One of two headlamps on a duct inspection crawler needs its housing. On the lamp's axis, z = 0 is the back and z = 50 the front; Y is up, and X points to the other lamp, whose axis is 60 mm away.

Inside go a 3 W LED on a 20 mm board (two M3 screws, 19 mm apart), a 35 mm reflector, and a 44 x 2 mm glass between two O-rings 40 x 1.5. A screw-in ring, M47 x 0.75 and 5 mm long, closes the front flush. It has its own 0.9 mm step for the front O-ring.

The housing stands on a flat plate at Y = -24.5, from z = 18 to 42. Two M3 screws come up through it at z = 23 and 37 and reach 4.5 mm in.

Two leads rise from the deck at X = 30, Y = -28.5, z = 0, and enter through a soft sealing insert, 5.6 mm across and 5 long. Air up to 60 °C, IP54. Sixty a year.

The LED's heat can leave only through the housing, so it is aluminium 6061, turned from bar: 50 mm across and 50 long. The closed back is 8 mm thick. It spreads the heat and takes the LED's blind M3 threads without breaking through.

The bore is 40 mm, which clears the reflector and leaves a 5 mm wall, the length of the sealing insert. A flat 0.5 mm deep from z = 17 to 43 seats on the plate, and the two screws use the full 4.5 mm of wall there.

At the front the glass has a 45 mm room. A step 0.9 deep holds the rear O-ring. With 0.3 mm left beside the glass, each ring is squeezed from 1.5 to 1.2 mm, 20%. The ring's thread ends in a 1.5 mm relief, so it can screw down to its shoulder.

The wire hole is 5 mm, which squeezes the insert by 11%. It sits at z = 12 and points 28 degrees below level, toward the leads.

CAD program (CadQuery, mm):

```python
"""Right lamp housing. z = 0 is the closed back; Y is up, and X toward the other lamp."""

from math import cos, radians, sin
import cadquery as cq

THREAD_PITCH = {2: 0.4, 3: 0.5, 4: 0.7, 6: 1, 8: 1.25}
CORE = {d: round(d - p, 2) for d, p in THREAD_PITCH.items()}
BREAK = 0.3
LAMP_D, LAMP_L = 50, 50
LAMP_FLOOR, LAMP_BORE = 8, 40
LAMP_THREAD = 47
RING_L = 5
LAMP_RELIEF_D, LAMP_RELIEF_W = 47.2, 1.5
GLASS_T = 2
GLASS_ROOM_D = 45
GLASS_GAP = 0.3
ORING_D, ORING_CORD, ORING_STEP = 40, 1.5, 0.9  # ISO 3601 40 x 1.5, squeezed 20%
GLASS_SEAT = LAMP_L - RING_L - GLASS_T - 2 * GLASS_GAP
LAMP_FLAT, LAMP_FLAT_FROM, LAMP_FLAT_TO, LAMP_SCREWS = 0.5, 17, 43, (23, 37)
WIRE_HOLE_D, WIRE_HOLE_Z, WIRE_HOLE_DIP = 5, 12, 28
STAR_SCREWS = 19
STAR_TAP = 5.2


def section(*points):
    """Half section of a round piece, from (diameter, z) corners."""
    return cq.Workplane("XZ").polyline([(d / 2, z) for d, z in points]).close()


def core_depth(thread, tap_depth):
    return tap_depth + 2 * THREAD_PITCH[thread]


shoulder, step_d = LAMP_L - RING_L, ORING_D + 2 * ORING_CORD
housing = cq.Workplane("XY").circle(LAMP_D / 2).extrude(LAMP_L).edges("%CIRCLE").chamfer(BREAK)

bore = section(
    (0, LAMP_FLOOR), (LAMP_BORE, LAMP_FLOOR), (LAMP_BORE, GLASS_SEAT - ORING_STEP),
    (step_d, GLASS_SEAT - ORING_STEP), (step_d, GLASS_SEAT),
    (GLASS_ROOM_D, GLASS_SEAT), (GLASS_ROOM_D, shoulder),
    (LAMP_RELIEF_D, shoulder), (LAMP_RELIEF_D, shoulder + LAMP_RELIEF_W),
    (LAMP_THREAD, shoulder + LAMP_RELIEF_W), (LAMP_THREAD, LAMP_L), (0, LAMP_L),
).revolve(360, (0, 0, 0), (0, 1, 0))

flat = (
    cq.Workplane("XY", origin=(0, LAMP_FLAT - LAMP_D, LAMP_FLAT_FROM))
    .rect(LAMP_D, LAMP_D)
    .extrude(LAMP_FLAT_TO - LAMP_FLAT_FROM)
    .translate((0, -LAMP_D / 2 + LAMP_D / 2, 0))
)
flat = cq.Workplane("XY").box(
    LAMP_D, LAMP_D, LAMP_FLAT_TO - LAMP_FLAT_FROM, centered=(True, True, False)
).translate((0, LAMP_FLAT - LAMP_D, LAMP_FLAT_FROM))

lamp_screws = (
    cq.Workplane("XZ")
    .pushPoints([(0, z) for z in LAMP_SCREWS])
    .circle(3 / 2)
    .extrude(LAMP_D)
)

dip = radians(-WIRE_HOLE_DIP)
wire_hole = (
    cq.Workplane(cq.Plane(origin=(0, 0, WIRE_HOLE_Z), xDir=(0, 0, 1), normal=(cos(dip), sin(dip), 0)))
    .circle(WIRE_HOLE_D / 2)
    .extrude(LAMP_D)
)

star_places = cq.Workplane("XY", origin=(0, 0, LAMP_FLOOR)).rarray(1, STAR_SCREWS, 1, 2)
star_taps = star_places.circle(3 / 2).extrude(-STAR_TAP)
star_cores = (
    cq.Workplane("XY", origin=(0, 0, LAMP_FLOOR))
    .rarray(1, STAR_SCREWS, 1, 2)
    .circle(CORE[3] / 2)
    .extrude(-core_depth(3, STAR_TAP))
)

result = (
    housing.cut(bore)
    .cut(flat)
    .cut(lamp_screws)
    .cut(wire_hole)
    .cut(star_taps)
    .cut(star_cores)
)
```
